Each gripper has three sliding jaws that carry the user's fingers, so 1,200 are needed a year, and any jaw must run in any body. From the jaw's inner end and the slot floor, it slides 10 mm in a T-slot with a 32.4 by 16.5 mm foot space and an 18 mm neck up to height 26, over which a lid reaches to 19.5 mm from the inner end; a hook leaning 35 degrees (20 wide, 5 thick, on a 10 mm web at its inner side) drives it, with its inner face at 7.6 mm out and 7.9 up, and drops in from above at assembly. A finger with two M8 screws 25 mm apart and a 10 mm tenon midway, centred 40 mm out, loads it with 1,310 N up to 80 mm above; a switch target 13.8 wide and 9.7 high must be adjustable by 14 mm under the outer end, and grease must go in with the finger on. An M4 screw, 2.5 mm to one side of the middle and 6.2 up, draws the target in, and an M3 screw, 3.5 mm to the other side, pushes it out against the jaw. The grease nipple is a drive-in one, 5 mm across and 6 long. A domed plug with a 4 mm shank, 7.4 mm across and 2.2 high, shuts the grease drilling under the tenon, which is relieved over it.

Long fingers tip the jaw, and its faces slide under that load. It is therefore 42CrMo4 at 30 HRC, milled from square bar, ground on its five open guide faces and nitrided; the hook's slot is milled to size.

The jaw is 60 mm long. Its foot is 32 by 16.4 mm and its neck 17.9, which leaves 0.1 mm for coating and running, so no jaw needs matching. A 0.2 mm undercut at the neck's root gives the grinding wheel room and spreads grease.

The inner part of the neck stops at 25.7 mm to pass under the lid. Two pads, each 15 mm long, rise to 28.8 mm, and the 10 mm groove between them takes the tenon. The neck starts 6 mm back from the inner end, so that the hook drops straight into its slot.

A channel under the outer end, 14 by 10 mm and 20 long, holds the switch target. Grease enters at the outer end, which no finger covers, and drilled ways lead it to hook, underside and neck.

The model, in build123d:

```python
"""Base jaw."""

from math import cos, radians, sin, tan
from build123d import *

BODY_D = 160
WEDGE_ANGLE = 35  # from the axis
GUIDE_PLAY = 0.1  # 0.03 a side is left once the body is hard anodised, so that any jaw runs in any body
LEAD = 0.5  # lead-in chamfers
EDGE = 0.4  # broken edges
SMALL_LEAD, THREAD_LEAD = 0.3, 0.2
REAM_STOCK, REAM_ROOM = 0.2, 0.6  # the drill is so much thinner and deeper
PITCH = {3: 0.5, 4: 0.7, 5: 0.8, 8: 1.25}
CORE = {3: 2.5, 4: 3.3, 5: 4.2, 8: 6.8}
DRILL_POINT, JIG_POINT = 140, 118
SLOT_Z, NECK_W, FOOT_W, FOOT_H = 40, 18, 32, 16.5
STEM_SEAT_Z = 8.5
STEM_L = 26.8
HEAD_H = 12.6
WEDGE_H = STEM_L + HEAD_H
HOOK_R = 27.6  # from the gripper's axis to the hook's inner face, at the hook's top
HOOK_W = 20
HOOK_T = 5
WEB_W = 10
WEB_L = 5
HOOK_PLAY, HOOK_ROOM = 0.1, 0.2
JAW_L = 60
JAW_NOSE_R = BODY_D / 2 - JAW_L  # closed, the jaw is flush with the rim
JAW_H, STEP_Z, GROOVE_Z = 28.8, 25.7, 25.4
NECK_X = 6  # the neck stands back from the nose, so that the hook drops straight into its slot
NOSE_LEAD = 1  # on the upright edges of foot and neck
PAD_L, GROOVE_W, FINGER_PITCH, FINGER_THREAD = 15, 10, 25, 12  # a finger takes two M8 screws and a 10 mm tenon, relieved over the plug
PAD_X = JAW_L - 2 * PAD_L - GROOVE_W
GROOVE_X = JAW_L - PAD_L - GROOVE_W / 2
FINGER_X = (GROOVE_X - FINGER_PITCH / 2, GROOVE_X + FINGER_PITCH / 2)
FOOT_CHAMFER = 1.2
UNDERCUT, UNDERCUT_Z = 0.2, 19  # grinding relief at the root of the neck, which also spreads the grease
JAW_HOOK_X = HOOK_R - JAW_NOSE_R
JAW_HOOK_Z = STEM_SEAT_Z + WEDGE_H - SLOT_Z
NIPPLE_D = 5
NIPPLE_L = 6
NIPPLE_Y = 7.5
NIPPLE_Z = 12.5
NIPPLE_DRILL, GREASE_MAIN_D, GREASE_MAIN_L = 24, 3, 51.5  # the main way, in two steps, from the nipple through to the hook's slot
GREASE_WAY_D, GREASE_WAY_Z = 2.5, 18.6  # the branches, and the height of the one across the neck
GREASE_D, GREASE_DEPTH = 4, 8  # the mouth of the upright branch
TRIP_W, TRIP_H, TRIP_L, TRIP_CORNER = 14, 10, 20, 3.3  # the channel
TRIP_Y = -2.5
TRIP_Z = 6.2
TRIP_THREAD = 6
TIP_ROOM_L, TIP_ROOM_W, TIP_ROOM_H = 13, 7, 9  # the thread runs through into this pocket
TRIP_X = JAW_L - TRIP_L
TIP_ROOM_X = TRIP_X - TRIP_THREAD - TIP_ROOM_L / 2
OUTWARD = (Align.MIN, Align.CENTER)


def slant(x, z):
    """The section across a hook: x is square to its working faces, z runs up along them."""
    lean = radians(WEDGE_ANGLE)
    return Plane((x, 0, z), x_dir=(cos(lean), 0, sin(lean)), z_dir=(-sin(lean), 0, cos(lean)))


def along_jaw(x, y, z):
    """A place on a jaw whose z looks outward."""
    return Plane((x, y, z), x_dir=(0, 1, 0), z_dir=(1, 0, 0)).location


def turned(profile):
    """The body of revolution of a list of (radius, height)."""
    with BuildPart() as body:
        with BuildSketch(Plane.XZ):
            Polygon(*profile, align=None)
        revolve(axis=Axis.Z)
    return body.part


def point_length(d, point=DRILL_POINT):
    return d / 2 / tan(radians(point / 2))


def drill_depth(size, thread):
    return thread + 2.5 * PITCH[size]


def hole(d, depth, lead=0, core=None, core_depth=None, point=DRILL_POINT):
    """What a drill, and a tap or reamer after it, takes away below z = 0."""
    core, core_depth = core or d, core_depth or depth
    profile = [(0, 0), (d / 2 + lead, 0), (d / 2, -lead), (d / 2, -depth), (core / 2, -depth), (core / 2, -core_depth),
               (0, -core_depth - point_length(core, point))]
    return turned(list(dict.fromkeys(profile)))


def tapped(size, thread):
    return hole(size, thread, THREAD_LEAD, CORE[size], drill_depth(size, thread))


def reamed(d, depth, play=0):
    return hole(d + play, depth, SMALL_LEAD, d - REAM_STOCK, depth + REAM_ROOM)


UPRIGHT_WAY_L = GROOVE_Z - GREASE_DEPTH - NIPPLE_Z
CROSS_WAYS = [  # mouth, direction and depth
    ((GROOVE_X, FOOT_W / 2, NIPPLE_Z), (0, -1, 0), FOOT_W / 2 + 1),  # from the foot's flank, across the main way, to the upright one
    ((GROOVE_X, -NECK_W / 2, GREASE_WAY_Z), (0, 1, 0), NECK_W + 1),  # to both flanks of the neck
]

neck, foot, shoulder = (NECK_W - GUIDE_PLAY) / 2, FOOT_W / 2, FOOT_H - GUIDE_PLAY
with BuildPart() as jaw:
    with BuildSketch(Plane.YZ):
        Polygon((0, 0), (foot - LEAD, 0), (foot, LEAD), (foot, shoulder - FOOT_CHAMFER), (foot - FOOT_CHAMFER, shoulder),
                (neck - UNDERCUT, shoulder), (neck - UNDERCUT, UNDERCUT_Z), (neck, UNDERCUT_Z), (neck, JAW_H),
                (0, JAW_H), align=None)
        mirror(about=Plane.YZ)
    extrude(amount=JAW_L)
    with BuildSketch(Plane.XZ):  # the nose with its lead-ins, the step under the cover, and the cross groove between the pads
        Polygon((0, shoulder - LEAD), (LEAD, shoulder), (NECK_X, shoulder), (NECK_X, STEP_Z - LEAD), (NECK_X + LEAD, STEP_Z),
                (PAD_X, STEP_Z), (PAD_X, JAW_H), (0, JAW_H), align=None)
        with Locations((GROOVE_X, GROOVE_Z)):
            Rectangle(GROOVE_W, JAW_H, align=(Align.CENTER, Align.MIN))
    extrude(amount=foot, both=True, mode=Mode.SUBTRACT)
    chamfer(faces().filter_by(Plane.XY).group_by(Axis.Z)[-1].edges(), EDGE)
    for x, half, low in ((0, foot, 0), (NECK_X, neck, shoulder)):  # lead-ins of foot and neck
        with BuildSketch(Plane.XY.offset(low)):
            Polygon((x, half - NOSE_LEAD), (x + NOSE_LEAD, half), (x, half), align=None)
            mirror(about=Plane.XZ)
        extrude(amount=JAW_H, dir=(0, 0, 1), mode=Mode.SUBTRACT)

    with BuildSketch(slant(JAW_HOOK_X, JAW_HOOK_Z)):  # slanted T-slot for the driving hook
        with Locations((-HOOK_PLAY / 2, 0)):
            Rectangle(HOOK_T + HOOK_PLAY, HOOK_W + 2 * HOOK_ROOM, align=OUTWARD)
        Rectangle(2 * WEB_L, WEB_W + 2 * HOOK_ROOM)
        with Locations((HOOK_ROOM - WEB_L, 0)):
            Rectangle(HEAD_H, 2 * FOOT_W, align=(Align.MAX, Align.CENTER))
    extrude(amount=JAW_H, both=True, mode=Mode.SUBTRACT)

    with Locations(*[(x, 0, JAW_H) for x in FINGER_X]):
        add(tapped(8, FINGER_THREAD), mode=Mode.SUBTRACT)

    with Locations(along_jaw(JAW_L, NIPPLE_Y, NIPPLE_Z)):  # the nipple's seat, and the main grease way to the hook
        add(hole(NIPPLE_D, NIPPLE_L, SMALL_LEAD, NIPPLE_D - REAM_STOCK, NIPPLE_DRILL), mode=Mode.SUBTRACT)
        add(hole(GREASE_MAIN_D, GREASE_MAIN_L), mode=Mode.SUBTRACT)
    with Locations((GROOVE_X, 0, GROOVE_Z)):  # the plug's seat
        add(reamed(GREASE_D, GREASE_DEPTH), mode=Mode.SUBTRACT)
    with Locations((GROOVE_X, 0, GROOVE_Z - GREASE_DEPTH)):  # the upright way under it
        add(hole(GREASE_WAY_D, UPRIGHT_WAY_L), mode=Mode.SUBTRACT)
    with Locations(Plane((TIP_ROOM_X, NIPPLE_Y, 0), z_dir=(0, 0, -1))):  # from the underside up to the main way
        add(hole(GREASE_WAY_D, NIPPLE_Z), mode=Mode.SUBTRACT)
    for at, way, depth in CROSS_WAYS:
        with Locations(Plane(at, z_dir=-Vector(way))):
            add(hole(GREASE_WAY_D, depth, point=JIG_POINT), mode=Mode.SUBTRACT)

    with BuildSketch(Plane.YZ.offset(TRIP_X)):  # channel of the switch target; thread and pocket of the screw that draws it in
        RectangleRounded(TRIP_W, 2 * TRIP_H, TRIP_CORNER)
    extrude(amount=TRIP_L, mode=Mode.SUBTRACT)
    with BuildSketch():
        with Locations((TIP_ROOM_X, TRIP_Y)):
            SlotOverall(TIP_ROOM_L, TIP_ROOM_W)
    extrude(amount=TIP_ROOM_H, mode=Mode.SUBTRACT)
    with Locations(along_jaw(TRIP_X, TRIP_Y, TRIP_Z)):
        add(hole(4, TRIP_THREAD + 2, THREAD_LEAD), mode=Mode.SUBTRACT)

result = jaw.part
```
